- Turns the shaft of a robot's drive wheel.
- Datum: the inner face of the shaft's collar (7.6 diameter); distances inward along the shaft.
- Shaft: 5.85 diameter with two flats 4.8 apart, from 0 to 4.6; beyond that a tail of 3.35. The gear goes on from the tail's end and must not slip or wobble.
- Driving pinion, glass-filled nylon, at 12 centres, from -0.1 to 5.2: 10 teeth, module 0.8, 25° pressure angle, shift +0.15, addendum 0.95. Reduction 2:1.
- A loose gear on the tail ends at 4.7, in a ring of 5.2 diameter.
- Torque: 0.078 N m running, 0.29 N m with the wheel held.
- Greased; dry rooms; 12,000 a year.

Twenty teeth of module 0.8 follow from the pinion and the 2:1 step. With a held wheel they carry 290/8 = 36 N, the highest tooth force in the drive, so I use all 4.6 mm of width that the shaft's flats offer. The mate is nylon, so this gear is acetal, injection moulded.

Torque and centring are separate jobs. The bore's two flats, 4.8 mm apart, carry the torque, at a peak of nearly 40 MPa when the wheel is held. Its round sides are 5.80 mm, a 0.05 mm press on the shaft, and keep the gear true. A 0.3 mm lead-in on the face toward the collar lets it start squarely from the tail's end.

The back is flat and level with the shaft's shoulder, on which the neighbour's ring runs; only at the two flats does the ring overlap this gear, by 0.2 mm. The gate lies in the back too, in a dimple 0.6 mm deep, at 5.2 mm radius, outside that ring.

CAD program (CadQuery, mm):

```python
"""Output gear. z = 0 is its back, 4.6 from the collar's inner face; z points toward the collar."""

import math
import cadquery as cq

EDGE = 0.3  # lead-in of bores, pins and shaft ends
MESHES = [(9, 30, 0.5, 20, 0.35, -0.35, 1.25), (10, 30, 0.6, 20, 0.35, -0.35, 1.3), (10, 24, 0.7, 20, 0.35, -0.2, 1.25), (10, 20, 0.8, 25, 0.15, -0.15, 1.1)]
PINION_ADDENDUM, TIP_CLEARANCE, ROOT_ROUND, BACKLASH = 0.95, 0.2, 0.25, 0.16  # in modules
OUTPUT_GEAR_W = 4.6
GATE_R, GATE_DIMPLE = 5.2, (2.4, 1.8, 0.6)  # the gate lies sunk in the back, outside the loose gear's ring: mouth, floor, depth
RUNNING_PLAY = 0.15
PRESS_FIT = 0.05  # centres the gear; two flats carry the torque
OUTER_BEARING = 6  # plain greased bore
SHAFT_D = OUTER_BEARING - RUNNING_PLAY
SHAFT_AF = 4.8  # across the flats


def polar(radius, angle):
    return radius * math.cos(angle), radius * math.sin(angle)


def flatted(diameter, across):
    r, x = diameter / 2, across / 2
    y = math.sqrt(r**2 - x**2)
    return (
        cq.Workplane("XY")
        .moveTo(x, -y)
        .lineTo(x, y)
        .threePointArc((0, r), (-x, y))
        .lineTo(-x, -y)
        .threePointArc((0, -r), (x, -y))
        .close()
    )


def gear_outline(teeth, module, pressure_angle, shift, addendum, mate_addendum, start_angle):
    """Involute spur teeth, the first of them at start_angle; under the base circle the flanks are radial, clear of the mate's tips, and the roots round."""
    alpha, pitch = math.radians(pressure_angle), module * teeth / 2
    base, tip, root = pitch * math.cos(alpha), pitch + module * (addendum + shift), pitch - module * (mate_addendum + TIP_CLEARANCE - shift)
    thickness = module * (math.pi / 2 + 2 * shift * math.tan(alpha) - BACKLASH / 2)

    def half_angle(r):
        roll = math.acos(min(base / r, 1))
        return thickness / (2 * pitch) + math.tan(alpha) - alpha - math.tan(roll) + roll

    foot = root + module * ROOT_ROUND
    start = max(base, foot)
    middle = (start + tip) / 2
    step = 2 * math.pi / teeth
    first = math.radians(start_angle)
    outline = cq.Workplane("XY").moveTo(*polar(foot, first - half_angle(foot)))
    for i in range(teeth):
        a = first + i * step
        if start > foot:
            outline = outline.lineTo(*polar(start, a - half_angle(start)))
        outline = (
            outline.threePointArc(polar(middle, a - half_angle(middle)), polar(tip, a - half_angle(tip)))
            .threePointArc(polar(tip, a), polar(tip, a + half_angle(tip)))
            .threePointArc(polar(middle, a + half_angle(middle)), polar(start, a + half_angle(start)))
        )
        if start > foot:
            outline = outline.lineTo(*polar(foot, a + half_angle(foot)))
        outline = outline.threePointArc(polar(root, a + step / 2), polar(foot, a + step - half_angle(foot)))
    return outline.close()


def wheel_outline(mesh):
    """It has a tooth on +x."""
    _, teeth, module, angle, _, shift, addendum = MESHES[mesh]
    return gear_outline(teeth, module, angle, shift, addendum, PINION_ADDENDUM, 0)


def gate_dimple():
    mouth, floor, depth = GATE_DIMPLE
    return cq.Workplane(obj=cq.Solid.makeCone(mouth / 2, floor / 2, depth, pnt=cq.Vector(GATE_R, 0, 0)))


gear = (
    wheel_outline(3)
    .extrude(OUTPUT_GEAR_W)
    .cut(flatted(SHAFT_D - PRESS_FIT, SHAFT_AF).extrude(OUTPUT_GEAR_W))
    .faces(">Z")
    .edges(cq.selectors.BoxSelector((-SHAFT_D / 2, -SHAFT_D / 2, OUTPUT_GEAR_W - 1), (SHAFT_D / 2, SHAFT_D / 2, OUTPUT_GEAR_W + 1)))
    .chamfer(EDGE)
    .cut(gate_dimple())
)

result = gear
```
